Under each end of a tape-guided carrier, a magnetic tape sensor has to hang level over the floor; at one end a tag reader hangs beside it. Taking the steel bulkhead's face, the centreline and the sensors' top plane as datum, the tape sensor's plug stands 41.7 mm out and the reader's 98.7 mm out. Each plug is 10 mm across and points up, with an M4 thread 21 mm to either side. The bulkhead offers two upright slots for M4 screws at ±18 mm, 22 mm up, with 5 mm of travel each way, and the screws go in from its far side. Each sensor weighs 100 g. Castors swivel as close as 60 mm to the centreline. One design should serve both ends, 300 a year.

Steel beside a magnetic sensor would bend the tape's field, so the bracket is aluminium: 5052-H32 sheet of 3.04 mm, laser-cut and bent once.

The foot is 33 mm high and lies on the bulkhead. The arm is 110 mm long and 56 mm wide, which keeps it more than 30 mm from the swivelling castors. Two 100 g sensors bend it by only 0.14 N m, so it needs no rib.

Each plug passes through a 13 mm hole, with 4.5 mm screw holes 21 mm to either side, so the sensors are screwed on from above and hang below. Both sets of holes are always cut; at the end without a reader one stays empty, and a single part serves both ends.

Holes of 5.4 mm in the foot take pressed-in M4 nuts. The screws can then be worked from the bulkhead's far side alone while the height is set.

CAD program (build123d, mm):

```python
"""Sensor bracket. Aluminium arm over a castor well. Its origin is on the bulkhead, level with the sensors' tops."""

from build123d import *

PANEL_T = 2.28
WALL = 3.04
CLEAR = {3: 3.4, 4: 4.5, 5: 5.5, 6: 6.6, 8: 9}  # clearance holes for metric screws
CLINCH = {4: (5.4, 7.9), 5: (6.4, 8.7)}  # self-clinching nuts: hole and body
CLEARANCE = 20
BULKHEAD_X = 211
BAY_X = BULKHEAD_X + PANEL_T  # where an end bay begins
TAPE = (22, 116, 18)
TAPE_X = 255
READER_X = 312
SENSOR_Z = CLEARANCE + TAPE[2]
SENSOR_HOLES = 42
SENSOR_PLUG = (10, 18)
HANGER_L, HANGER_W, HANGER_H = 110, 56, 33  # their bracket
HANGER_Y = 18
HANGER_Z = 60


def bent(path, thickness, radius):
    """Section of bent sheet. One face follows the path with these radii, and the metal lies to its left."""
    with BuildSketch() as section:
        with BuildLine():
            FilletPolyline(*path, radius=radius)
            offset(amount=thickness, side=Side.LEFT)
        make_face()
    return section.sketch


SIDES = (-1, 1)
SENSOR_SCREWS = [(0, s * SENSOR_HOLES / 2) for s in SIDES]  # about a sensor's plug

with BuildPart() as bracket:
    with BuildSketch(Plane.XZ):
        add(bent([(0, HANGER_H), (0, 0), (HANGER_L, 0)], WALL, 2 * WALL))
    extrude(amount=HANGER_W / 2, both=True)
    with Locations((TAPE_X - BAY_X, 0), (READER_X - BAY_X, 0)):
        Hole(SENSOR_PLUG[0] / 2 + 1.5)
        with Locations(*SENSOR_SCREWS):
            Hole(CLEAR[4] / 2)
    with Locations(*[Location((0, s * HANGER_Y, HANGER_Z - SENSOR_Z), (0, 90, 0)) for s in SIDES]):
        Hole(CLINCH[4][0] / 2)

result = bracket.part
```
